- Job: pressure hull round the exchangeable battery of a small underwater vehicle; 60 a year.
- Datum: front face, on the axis. Rear face at 679 mm. Outside diameter 190.5.
- Sea water at 3.07 MPa outside, air inside. End load 62 kN.
- Each end is gripped by a band clamp: ridge 179 diameter for 6.3 mm, a 15° flank, then a 170 neck up to 18.2 mm from the face.
- Each end takes a cap: collar 161.9 diameter to 15.5 deep, then a 159.9 spigot with O-rings 20 to 32 mm deep. Four M4 screws hold it, 12.7 mm from the face, at 45° to the vertical.
- The battery slides in on runners that reach 79.5 mm from the axis.
- A handle on top: two 40 mm feet at 314 and 424 mm, seated 93 above the axis, each with two M4 screws 28 apart across the hull.
- A 14 mm zinc anode, bolted on in metal contact.

Pressure sets the wall. At 5 mm, 6061-T6 carries 3.07 × 95.25 / 5 = 58 MPa, but a plain tube of this length would buckle at about 6 MPa. Three frames are therefore left inside at the 160 mm bore, 12 to 14 mm wide. Two of them lie under the handle's feet at 314 and 424 mm, so the blind M4 threads have 14 mm of metal there instead of 4. The anode's screw uses the second one too.

The mouths are stepped to 162 mm for the first 16 mm. The caps' O-rings then pass the screw holes without touching their edges, and meet a 15° lead-in behind them. The neck is wet on both sides, so it carries only the end load: about 31 MPa across the countersunk holes.

Everything that seals or clamps is round, so the hull is turned from thick tube. The handle's and anode's seats are milled afterwards.

The model, in CadQuery:

```python
"""Energy hull."""

import cadquery as cq

HULL_R = 95.25
WALL = 5  # collapses at 6 MPa even without its frames; 305 m is 3.07 MPa
BAY_R = HULL_R - WALL
MOUTH_R = 80  # seal bores and ring frames
JOINT_X = (174, 338, 885, 1578, 1767)
FLANGE_W = (4, 4, 14, 14, 4)  # the flange between two hull faces carries the depth load
RIDGE_R, NECK_R = 89.5, 85  # the ridge that a clamp grips and the neck behind it
RIDGE_TOP, RIDGE_FOOT = 6.3, 7.5  # a flank of 15 degrees draws the faces together; flanks and faces are anodised but unpainted
CLAMP_OVER = 18  # a clamp reaches this far over each hull section
NECK_END = CLAMP_OVER + 0.2
CLAMP_SCREW_IN = 12.7
CAP_SCREW_CLOCKS = (45, 135, 225, 315)
CAP_MOUTH_R = 81
CAP_MOUTH_L = 16
ENERGY_X = JOINT_X[2] + FLANGE_W[2] / 2
ENERGY_END = JOINT_X[3] - FLANGE_W[3] / 2
BAY_RAMP = 3
ENERGY_BAYS = ((930, 1199), (1213, 1309), (1323, 1448), (1460, 1533))
FITTING_CLOCK = 300
ANODE_X = (808, 1316, 1614, 1835)
ANODE_D = 14
ANODE_SEAT = 92.5
HANDLE_X = (748, 1261, 1868)
HANDLE_SPAN = 110
FOOT_D = 40
FOOT_SEAT = 93
FOOT_SCREW_Y = 14
COARSE = {3: 0.5, 4: 0.7, 6: 1}
CLEARANCE = {3: 3.4, 4: 4.5, 6: 6.6}


def radial(x, clock, r=0, y=0):
    """A place r from the axis whose z points outward."""
    return cq.Location((0, 0, 0), (1, 0, 0), clock) * cq.Location((x, y, r))


def mirrored(points, length):
    """The same line at the other end of a tube."""
    return [(length - x, r) for x, r in reversed(points)]


def turned(points):
    """A tool turned about z from points (r, z)."""
    return cq.Workplane("XZ").polyline(points).close().revolve(360, (0, 0), (0, 1)).val()


def tapped(d, depth):
    """A tapped hole along -z, drawn at its major diameter, with its drill point."""
    pitch = COARSE[d]
    r, core = d / 2, (d - pitch) / 2
    drill_depth = depth + 2 * pitch
    return turned([(0, 0), (r, 0), (r, -depth), (core, -depth), (core, -drill_depth), (0, -drill_depth - 0.6 * core)])


def clear(d, depth):
    """Clearance for a screw; countersunk for ISO 10642."""
    r, sink_r = CLEARANCE[d] / 2, (2.24 * d + 0.2) / 2
    return turned([(0, 0), (sink_r, 0), (r, r - sink_r), (r, -depth), (0, -depth - 0.6 * r)])


def seat(d, height=12):
    """A round milled flat with its floor at z = 0."""
    return cq.Workplane("XY").circle(d / 2).extrude(height).val()


CLAMP_END = [
    (0, RIDGE_R - 0.3),
    (0.3, RIDGE_R),
    (RIDGE_TOP, RIDGE_R),
    (RIDGE_FOOT, NECK_R),
    (NECK_END, NECK_R),
    (NECK_END, HULL_R - 0.3),
    (NECK_END + 0.3, HULL_R),
]
ENERGY_L = ENERGY_END - ENERGY_X
ENERGY_MOUTH = [
    (0, CAP_MOUTH_R + 0.4),
    (0.4, CAP_MOUTH_R),
    (CAP_MOUTH_L, CAP_MOUTH_R),
    (CAP_MOUTH_L + 3.7, MOUTH_R),
]  # the 15 degree lead-in lies behind the screw holes

hollows = [
    (x - ENERGY_X, r)
    for a, b in ENERGY_BAYS
    for x, r in ((a, MOUTH_R), (a + BAY_RAMP, BAY_R), (b - BAY_RAMP, BAY_R), (b, MOUTH_R))
]
outside = [*CLAMP_END, *mirrored(CLAMP_END, ENERGY_L)]
inside = [*ENERGY_MOUTH, *hollows, *mirrored(ENERGY_MOUTH, ENERGY_L)]

FOOT_PLACES = [radial(HANDLE_X[1] - ENERGY_X + side * HANDLE_SPAN / 2, 0, FOOT_SEAT) for side in (-1, 1)]
ANODE_PLACE = radial(ANODE_X[1] - ENERGY_X, FITTING_CLOCK, ANODE_SEAT)
CAP_SCREW_PLACES = [
    radial(x, clock, NECK_R)
    for x in (CLAMP_SCREW_IN, ENERGY_L - CLAMP_SCREW_IN)
    for clock in CAP_SCREW_CLOCKS
]

hull = cq.Workplane("XY").polyline([*outside, *reversed(inside)]).close().revolve(360, (0, 0), (1, 0))

# handle feet
for place in FOOT_PLACES:
    hull = hull.cut(seat(FOOT_D + 0.4).moved(place))
    for y in (-FOOT_SCREW_Y, FOOT_SCREW_Y):
        hull = hull.cut(tapped(4, 8.5).moved(place * cq.Location((0, y, 0))))

# anode
hull = hull.cut(seat(ANODE_D + 2, height=4).moved(ANODE_PLACE))
hull = hull.cut(tapped(4, 7.4).moved(ANODE_PLACE))

# cap screws
for place in CAP_SCREW_PLACES:
    hull = hull.cut(clear(4, 6).moved(place))

result = hull
```
